The base axis of a welding robot is driven through a hollow reducer, so that cables can pass up its middle. This gear turns the reducer's input shaft. Heights are from the shaft's upper end face, up positive.

- Shaft: 76 mm outside, 56 mm bore, six M4 threads on a 66 mm circle in its end.
- Driving pinion: 20 teeth, module 2, 20° pressure angle, axis 80 mm away, teeth from 4 to 24 mm.
- Reduction 3 to 1, with a little backlash at all times.
- A sleeve of 52 mm, which turns at another speed, passes through the middle.
- Room: a 128 mm chamber with its roof at 27 mm; the reducer's output face is at −10 mm.
- Load: 43 N m peak, both ways, at up to 920 rpm, in grease.
- 300 a year.

Three to one from 20 teeth means 60 teeth, 124 mm over the tips, which leaves 2 mm all round in the chamber. The teeth are 18 mm wide and overlap the pinion's by 16 mm. At 43 N m the tooth force is about 715 N. That puts roughly 580 MPa on the flanks before any shock factor, too much for soft steel over a long life, so the gear is hobbed from 16MnCr5 and case hardened. Teeth are 0.1 mm thin at the pitch circle for backlash.

A ground recess, 76.04 mm across and 3 mm deep, centres the gear on the shaft's rim, inside an 86 mm hub. Six 4.5 mm holes take the screws, which only have to clamp. The 56 mm bore continues the shaft's own and stays 2 mm clear of the sleeve.

CAD program (build123d, mm):

```python
"""Centre gear; z = 0 is the hub's lower face, 3 mm below the shaft's upper end face."""

import math
from functools import cache
from typing import NamedTuple
from build123d import *

X, Y, Z = Vector(1, 0, 0), Vector(0, 1, 0), Vector(0, 0, 1)
LEAD = 0.5  # lead-in chamfer of seats and spigots
PLAY = 0.04  # between spigot and seat; it comes off the spigot, unless that is a bought unit's
PITCH = {2: 0.4, 3: 0.5, 4: 0.7, 5: 0.8, 6: 1, 8: 1.25, 10: 1.5, 20: 2.5}
CLEAR = {3: 3.4, 4: 4.5, 5: 5.5, 6: 6.6, 8: 9, 10: 11}
CARRIER_PIN = (6, 16)


class Reducer(NamedTuple):
    flange_d: float
    flange_t: float
    pcd: float
    n: int
    screw: int
    pilot_d: float
    pilot_l: float
    body_d: float
    body_l: float
    out_d: float
    out_z: float
    out_pcd: float
    out_angles: tuple
    out_screw: int
    in_d: float
    in_from: float
    in_to: float
    bore: float = 0  # hollow units
    in_pcd: float = 0
    in_screw: int = 0
    pin: tuple = ()  # the output's dowel: diameter, length, angle on the screw circle
    grease: tuple = ()  # radius and angle of the inlet in the output, then of the outlet in the case


def evenly(n, start=0):
    return tuple(start + 360 * k / n for k in range(n))


RED_1 = Reducer(222, 22, 208, 8, 8, 182, 22, 192, 43, 176, 48, 152, (45, 60, 120, 135, 225, 240, 300, 315), 10, 76, -10, 58, 56, 66, 4, (*CARRIER_PIN, 180))
MODULE = 2
GEAR_TEETH = 60
BACKLASH = 0.1
GEAR_W = 18
GEAR_HUB_D = 86


def facing(way, at=(0, 0, 0)):
    """The plane through at whose normal is way."""
    return Plane(Vector(at), x_dir=Y if abs(way.X) > 0.9 else X, z_dir=way)


def polar(r, angle):
    return r * math.cos(math.radians(angle)), r * math.sin(math.radians(angle))


def ring(at, way, pcd, angles):
    return [facing(way, at).from_local_coords((*polar(pcd / 2, a), 0)) for a in angles]


def polygon(points):
    return Face(Wire.make_polygon([(x, y, 0) for x, y in points]))


def prism(face, plane, a, b, mode=Mode.ADD):
    """Extrudes a sketch on plane from a to b along its normal."""
    return extrude(plane.offset(a) * face, b - a, dir=plane.z_dir, mode=mode)


def turned(profile, plane=Plane.XY, mode=Mode.ADD):
    """Revolves (radius, height) points about the plane's normal; a third number rounds that corner."""
    face = polygon([p[:2] for p in profile])
    for p in profile:
        if len(p) > 2:
            face = face.fillet_2d(p[2], [face.vertices().sort_by_distance((p[0], p[1], 0))[0]])
    return revolve(plane.location * Plane.XZ.location * face, Axis(plane.origin, plane.z_dir), mode=mode)


def eased(profile, *corners, c=LEAD):
    """The profile with a chamfer at each of these corners."""
    points = []
    for k, p in enumerate(profile):
        near = [(Vector(q) - Vector(p)).normalized() * c + Vector(p) for q in (profile[k - 1], profile[(k + 1) % len(profile)])]
        points += [(round(v.X, 3), round(v.Y, 3)) for v in near] if k in corners else [p]
    return points


class Holes(NamedTuple):
    """Holes of one size; points are their mouths, way leads out. Kinds: through, blind, tap, tap through, ream, ream through, sink."""

    points: list
    way: Vector
    d: float
    depth: float
    kind: str = "through"

    @property
    def drill(self):
        """Diameter and depth of the drilled hole."""
        if self.kind == "tap":
            return round(self.d - PITCH[self.d] + 0.001, 1), self.depth + 3 * PITCH[self.d]
        if self.kind == "tap through":
            return round(self.d - PITCH[self.d] + 0.001, 1), self.depth
        if self.kind.startswith("ream"):
            return round(self.d - (0.2 if self.d <= 13 else 0.5), 1), self.depth + 0.5 * (self.kind == "ream")
        return self.d, self.depth

    def cutters(self):
        r, (d, deep), above = self.d / 2, self.drill, 0 if self.kind == "sink" else 0.5
        end = [(d / 2, -self.depth), (d / 2, -deep), (0, -deep - 0.3 * d)] if self.kind in ("tap", "ream") else [(0, -self.depth - 0.3 * d * (self.kind == "blind"))]
        section = Plane.XZ * polygon([(0, above), (r, above), (r, -self.depth), *end])
        return [facing(self.way, p) * Solid.revolve(section, 360, Axis.Z) for p in self.points]

    def reversed(self, thickness):
        """The same through holes, seen from the other face."""
        return Holes([Vector(p) - self.way * thickness for p in self.points], -self.way, self.d, thickness)

    def screws(self, frame, grip):
        """Places of the screws that go into these holes through grip."""
        return [frame * facing(self.way, Vector(p) + self.way * grip).location for p in self.points]

    def threads(self):
        return [{"male": False, "d": self.d, "pitch": PITCH[self.d], "from": list(Vector(p)), "to": list(Vector(p) - self.way * self.depth)} for p in self.points]


def machine(*features):
    """Cuts holes and pockets into the piece that is being built."""
    for feature in features:
        add(feature.cutters(), mode=Mode.SUBTRACT)


def gear_outline(teeth):
    """Involute teeth, 20 degrees, the first on +x."""
    pitch = MODULE * teeth / 2
    base, tip, root = pitch * math.cos(math.radians(20)), pitch + MODULE, pitch - 1.25 * MODULE
    involute = lambda r: math.tan(a := math.acos(min(base / r, 1))) - a
    half = lambda r: math.degrees((math.pi * MODULE / 2 - BACKLASH) / (2 * pitch) + involute(pitch) - involute(r))
    start, edges = max(base, root), []
    radii = [start + (tip - start) * k / 5 for k in range(6)]
    for a in evenly(teeth):
        up, down = [Vector(polar(r, a - half(r))) for r in radii], [Vector(polar(r, a + half(r))) for r in radii[::-1]]
        edges += [Edge.make_spline(up), Edge.make_three_point_arc(up[-1], polar(tip, a), down[0]), Edge.make_spline(down)]
        feet = polar(root, a + half(start)), polar(root, a + 360 / teeth - half(start))
        edges.append(Edge.make_three_point_arc(feet[0], polar(root, a + 180 / teeth), feet[1]))
        if start > root:
            edges += [Edge.make_line(down[-1], feet[0]), Edge.make_line(feet[1], polar(start, a + 360 / teeth - half(start)))]
    return Face(Wire(edges))


GEAR_HUB_L, GEAR_RECESS = 5, 3
GEAR_TIP = MODULE * (GEAR_TEETH + 2) / 2
GEAR_HOLES = Holes(ring((0, 0, GEAR_HUB_L + GEAR_W), Z, RED_1.in_pcd, evenly(6)), Z, CLEAR[RED_1.in_screw], GEAR_HUB_L + GEAR_W - GEAR_RECESS + 0.4)
GEAR_PROFILE = eased([(RED_1.in_d / 2 + PLAY / 2, 0), (GEAR_HUB_D / 2, 0), (GEAR_HUB_D / 2, GEAR_HUB_L), (GEAR_TIP, GEAR_HUB_L), (GEAR_TIP, GEAR_HUB_L + GEAR_W),
                      (RED_1.bore / 2, GEAR_HUB_L + GEAR_W), (RED_1.bore / 2, GEAR_RECESS), (RED_1.in_d / 2 + PLAY / 2, GEAR_RECESS)], 0, 2, 5)


@cache
def make_centre_gear():
    with BuildPart() as gear:
        turned(GEAR_PROFILE)
        prism(gear_outline(GEAR_TEETH), Plane.XY, -1, GEAR_HUB_L + GEAR_W + 1, Mode.INTERSECT)
        machine(GEAR_HOLES)
    return gear.part


result = make_centre_gear()
```
